Users change the cell of our toy drone through its belly, without tools. Design the door. Datum: the hinge axis, with distances forward along the belly and heights from the axis, in mm.

The body offers two open beds for hinge pins, 2.6 wide and 31.4 apart over their ends; a cover closes them later. Between them is room for a knuckle, 27.8 wide, 3.6 long and up to 1.7 above the axis. The rebate for the door is 27.8 wide. At the front a window, 12 wide, runs from 65.9 to 71.7. Beyond it lies a ledge with its upper face at -0.2. There is 12 of free height above the window.

The cell, 43 x 25 and 17 g, lies on the door from 18.5 to 61.5 and gets warm. The door opens by 100° and must then stop against the cover's underside, which lies at -2.2 and runs from 2.3 to 10 behind the hinge. A thumb may push 8 N on the open door's end. Nothing may hang below -11. Volume is 50,000 a year.

Hinge, latch and stop are all moulded into one PP piece, so there is no spring or pin to fit.

The panel is 27.4 mm wide and 0.8 mm thick, with seven slots that let out the cell's heat. At the rear a knuckle carries 2.4 mm pins, 31 mm over their ends.

The latch is a U-shaped spring, 11 mm wide and 1.4 mm thick, that rises through the window. The U gives it length to bend in a short space. Its barb catches over the ledge, and a tab below takes the finger. I estimate 5 N to open it.

Two ribs at x ±13 deepen toward the hinge and end in heels, 7.5 mm below the axis. At 100° the heels meet the cover 8 mm behind the hinge. A push of 8 N at 67.5 mm puts 8 × 67.5 / 8 = 68 N on the two. The weakest section lies about 50 mm from the hinge, where the ribs are shallow: 8 × 17.5 = 140 N·mm / 4.5 mm³ = 31 MPa, close to PP's limit, so the stop needs a test.

The model, in OpenSCAD:

```openscad
// Battery door, drawn closed and in its place in the drone: the hinge axis lies at y = 35 and z = -16.6, and forward is -y.

$fn = 96;

WALL = 0.7;
DRAFT = 0.6;
GRILLE_W = 4.6;
GRILLE_PITCH = 6.2;
CELL_L = 43;
CELL_Y = -5;
FOAM_SQUEEZED = 2.1;
RAMP_L = 1.3;
BAY_FRONT = CELL_Y - CELL_L / 2 - FOAM_SQUEEZED;
HINGE_Y = 35;
HINGE_Z = -16.6;
HINGE_PIN_D = 2.4;
HINGE_L = 31;
DOOR_OPEN = 100;
DOOR_W = 27.4;
DOOR_T = 0.8;
KNUCKLE_R = 1.5;
PIN_CHAMFER = 0.2;
LATCH_W = 11;
LATCH_T = 1.4;
LATCH_TOP = -6.3;
LATCH_R = 2;
LATCH_GAP = 2.6;
LATCH_TAB = 3;
LATCH_BARB = 1.1;
BARB_LIFT = 0.4;  // the barb sinks as it is bent back, so it stands that much higher
DOOR_FRONT = BAY_FRONT - RAMP_L - WALL - 0.5 - LATCH_T;
LATCH_Y = DOOR_FRONT - LATCH_GAP - LATCH_T;
LATCH_BEND = [DOOR_FRONT - LATCH_GAP / 2, LATCH_TOP - LATCH_R];
// the heels bear on the cover, here called the plate
HEEL_X = 13;
HEEL_W = 1;
HEEL_REACH = 8;
DOOR_RIB_H = 1.2;
PLATE_SEAT = -17.6;
PLATE_T = 1.2;

// The outside of the door's U-shaped latch spring, or with a wall its inside, as y and z.
function latch_line(wall) = [
    [DOOR_FRONT + LATCH_T - wall, HINGE_Z],
    for (a = [0 : 360 / $fn : 180]) LATCH_BEND + (LATCH_R - wall) * [cos(a), sin(a)],
    [LATCH_Y + wall, HINGE_Z]
];

function reversed(line) = [for (i = [len(line) - 1 : -1 : 0]) line[i]];

// Extrudes a profile of y and z to both sides of x = 0.
module across(width) {
    rotate([90, 0, 90])
        linear_extrude(width, center = true)
            children();
}

// A rib along the door that deepens toward the hinge, where its tip meets the cover when the door is open.
module heel() {
    drop = PLATE_SEAT - PLATE_T - HINGE_Z;
    tip_y = HEEL_REACH * cos(DOOR_OPEN) + drop * sin(DOOR_OPEN);
    tip_z = -HEEL_REACH * sin(DOOR_OPEN) + drop * cos(DOOR_OPEN);
    front = DOOR_FRONT - HINGE_Y + 1;
    low = -DOOR_T - DOOR_RIB_H;
    end = tip_z - 1;
    root_w = HEEL_W - 2 * end * tan(DRAFT);

    intersection() {
        across(2 * HEEL_W)
            polygon([
                [tip_y + 0.7, -DOOR_T],
                [tip_y + 0.7, -DOOR_T / 2],  // rooted in the door
                [front, -DOOR_T / 2],
                [front, -DOOR_T],
                [front + 3, low],
                [tip_y - 1.5, tip_z],
                [tip_y, tip_z]
            ]);
        // drafted sides, widening toward the door
        rotate([90, 0, 0])
            linear_extrude(-3 * front, center = true)
                polygon([[-HEEL_W / 2, end], [HEEL_W / 2, end], [root_w / 2, 0], [-root_w / 2, 0]]);
    }
}

module panel() {
    slot_x = HEEL_X - 2 - GRILLE_W / 2;

    translate([0, 0, HINGE_Z])
        mirror([0, 0, 1])
            linear_extrude(DOOR_T)
                difference() {
                    translate([-DOOR_W / 2, DOOR_FRONT])
                        square([DOOR_W, HINGE_Y - DOOR_FRONT]);
                    // cooling slots
                    for (i = [-3 : 3])
                        translate([0, CELL_Y + i * GRILLE_PITCH])
                            hull()
                                for (side = [-1, 1])
                                    translate([side * slot_x, 0])
                                        circle(d = GRILLE_W);
                }
}

// knuckle and pins
module hinge() {
    translate([0, HINGE_Y, HINGE_Z])
        rotate([0, 90, 0]) {
            cylinder(r = KNUCKLE_R, h = DOOR_W, center = true);
            hull() {
                cylinder(d = HINGE_PIN_D, h = HINGE_L - 2 * PIN_CHAMFER, center = true);
                cylinder(d = HINGE_PIN_D - 2 * PIN_CHAMFER, h = HINGE_L, center = true);
            }
        }
}

module latch() {
    y = LATCH_Y;
    z = HINGE_Z;

    across(LATCH_W) {
        polygon(concat(
            latch_line(0),
            reversed(latch_line(LATCH_T)),
            [[DOOR_FRONT + LATCH_T / 2, HINGE_Z - DOOR_T / 2]]  // rooted in the door
        ));
        // barb and finger tab
        polygon([
            [y + 0.5, z + BARB_LIFT + 2.8],
            [y - LATCH_BARB, z + BARB_LIFT + 0.3],
            [y - LATCH_BARB, z + BARB_LIFT],
            [y, z + BARB_LIFT],
            [y, z],
            [y + 0.05, z - LATCH_TAB],
            [y + LATCH_T - 0.05, z - LATCH_TAB],
            [y + LATCH_T, z]
        ]);
    }
}

union() {
    panel();
    hinge();
    for (side = [-1, 1])
        translate([side * HEEL_X, HINGE_Y, HINGE_Z])
            heel();
    latch();
}
```
